A milling spindle's mounting plate has to be joined to a robot's tool face, and this part lies between them and centres one on the other. The tool face has a recess of 63 mm, 6 mm deep, six M8 threads on a 100 mm circle starting at 0°, and an 8 mm pin on that circle at 270°; the plate has a 40 mm centre hole, four M8 screws on a 100 mm circle at 30°, 150°, 210° and 330° that reach 13 mm past its rear face, and a hole for an 8 mm pin at 62 mm radius and 15°. Tool and cut together bend the joint with 27 N m, and everything here counts against a 20 kg payload; the yearly need is 100.

Both neighbours centre on round seats, so the part is a turned disc with a spigot on each side: 62.96 mm for the recess and 39.96 mm for the plate. In 6061-T6 it weighs about 0.6 kg. Steel would take 1.7 kg of the payload.

The two screw sets share one circle and fall between each other. The six screws into the tool face sink into counterbores 9 mm deep, so the plate lies flat over their heads. The disc is 14 mm thick, which leaves 5 mm under those heads and holds the full 13 mm of the plate's screws. A 27 N m moment pulls only about 27 / 0.1 = 270 N across the circle.

The tool face's pin slides into an 8.03 mm hole, and the plate's pin is pressed into a reamed one, so the spindle returns to the same angle. The 144 mm diameter leaves room for that pin outside the screws. Four spare M8 threads and a 24 mm centre bore complete it.

The model, in OpenSCAD:

```openscad
// Spindle disc.

$fn = 96;
eps = 0.01;

PLAY = 0.04;  // off every spigot up to 120 across
SCREW = 8;
CLEARANCE = 9;
COUNTERBORE = 15;
DOWEL = 8;
DOWEL_PLAY = 0.03;
EDGE = 0.5;

TOOL_PCD = 100;
TOOL_RECESS = 63;
DISC_D = 144;
DISC_T = 14;
MOUNT_BOSS = 40;
BOSS_H = 5;
SPIGOT_H = 5;
BORE = 24;

// The diameter of the spigot for a seat of d.
function slip(d) = d - PLAY;

function polar(r, angle) = [r * cos(angle), r * sin(angle)];

function circle_of(pcd, count) = [for (k = [0 : count - 1]) polar(pcd / 2, 360 * k / count)];

function corners(u, v) = [[u, v], [-u, v], [-u, -v], [u, -v]];

TOOL_SCREWS = circle_of(TOOL_PCD, 6);
TOOL_DOWEL = polar(TOOL_PCD / 2, 270);
MOUNT_SCREWS = [for (a = [30, 150, 210, 330]) polar(TOOL_PCD / 2, a)];
SPARE_HOLES = corners(20, 60);
MOUNT_DOWEL = polar(62, 15);

// A hole through the disc.
module through(d) {
    translate([0, 0, -eps])
        cylinder(d = d, h = DISC_T + 2 * eps);
}

module clearance(sink) {
    through(CLEARANCE);
    translate([0, 0, DISC_T - sink])
        cylinder(d = COUNTERBORE, h = sink + eps);
}

// The turned piece, with every projecting edge chamfered.
module spindle_disc() {
    spigot = slip(TOOL_RECESS) / 2;
    rim = DISC_D / 2;
    boss = slip(MOUNT_BOSS) / 2;
    bore = BORE / 2;
    top = DISC_T + BOSS_H;

    rotate_extrude($fn = 360)
        polygon([
            [spigot - EDGE, -SPIGOT_H],
            [spigot, -SPIGOT_H + EDGE],
            [spigot, 0],
            [rim - EDGE, 0],
            [rim, EDGE],
            [rim, DISC_T - EDGE],
            [rim - EDGE, DISC_T],
            [boss, DISC_T],
            [boss, top - EDGE],
            [boss - EDGE, top],
            [bore + EDGE, top],
            [bore, top - EDGE],
            [bore, -SPIGOT_H + EDGE],
            [bore + EDGE, -SPIGOT_H]
        ]);
}

difference() {
    spindle_disc();

    for (spot = TOOL_SCREWS)
        translate(spot) clearance(sink = 9);

    // tapped holes, at the thread's full diameter
    for (spot = concat(MOUNT_SCREWS, SPARE_HOLES))
        translate(spot) through(SCREW);

    translate(TOOL_DOWEL) through(DOWEL + DOWEL_PLAY);
    translate(MOUNT_DOWEL) through(DOWEL);
}
```
